A robot fish's tail swings up to 55° each way about an upright pin, under water, and beats 30° each way at 1.5 Hz. Heights are from the fin's middle plane. The pin runs in two plastic bushes of 6.0 mm bore, from 21.4 to 29.4 mm above and below; the upper housing is closed at 31.5 mm and the lower one is open, so the pin goes in from below. Between them sits the tail's hub, with a 6.0 mm bore and an M3 set screw 6 mm below the middle. A drive link pulls on the hub about 16 mm above the middle, with up to 218 N. One per robot, 100 a year.

The pin should turn with the hub, so that wear falls on the replaceable bushes. I turn it from 316 stainless for chlorinated water and grind it, since a rough pin would eat the plastic.

It is 5.85 mm across, which leaves 0.15 mm in the bushes. The upper bush takes most of the link's pull: 218 × 41.6/50.8 = 178 N. Acting 9.2 mm from the link, that bends the pin at 178 × 9.2/19.7 = 83 MPa, without counting any help from the hub. Annealed 316 yields at about 205 MPa.

At 60 mm long the pin fills both bushes and stays 1.5 mm short of the closed end. A flat 4 mm long, 2.5 mm from the axis, lies under the set screw. It stops the pin from dropping out of the open housing, and a burr from the screw can't jam the pin in the bore. Both ends have 0.5 mm chamfers for entry.

The model, in OpenSCAD:

```openscad
// Tail pivot, upright as fitted; z = 0 is its lower end, 30 mm below the fin's middle plane. Only KNUCKLE_SET_Z counts from that plane.

$fn = 96;
eps = 0.01;

PIVOT_D = 6;
PIVOT_PLAY = 0.15;
PIVOT_L = 60;
PIVOT_FLAT = 2.5;
KNUCKLE_SET_Z = -6;

SHAFT_FLAT_L = 4;
PIVOT_FLAT_Z = PIVOT_L / 2 + KNUCKLE_SET_Z;
PIVOT_R = (PIVOT_D - PIVOT_PLAY) / 2;
PIVOT_OUTSIDE = [
    [PIVOT_R - 0.5, 0],
    [PIVOT_R, 0.5],
    [PIVOT_R, PIVOT_L - 0.5],
    [PIVOT_R - 0.5, PIVOT_L]
];

module pin() {
    difference() {
        rotate_extrude()
            polygon(concat([[0, 0]], PIVOT_OUTSIDE, [[0, PIVOT_L]]));
        translate([PIVOT_FLAT + 1, 0, PIVOT_FLAT_Z])
            cube([2, PIVOT_D, SHAFT_FLAT_L], center = true);
    }
}

pin();
```
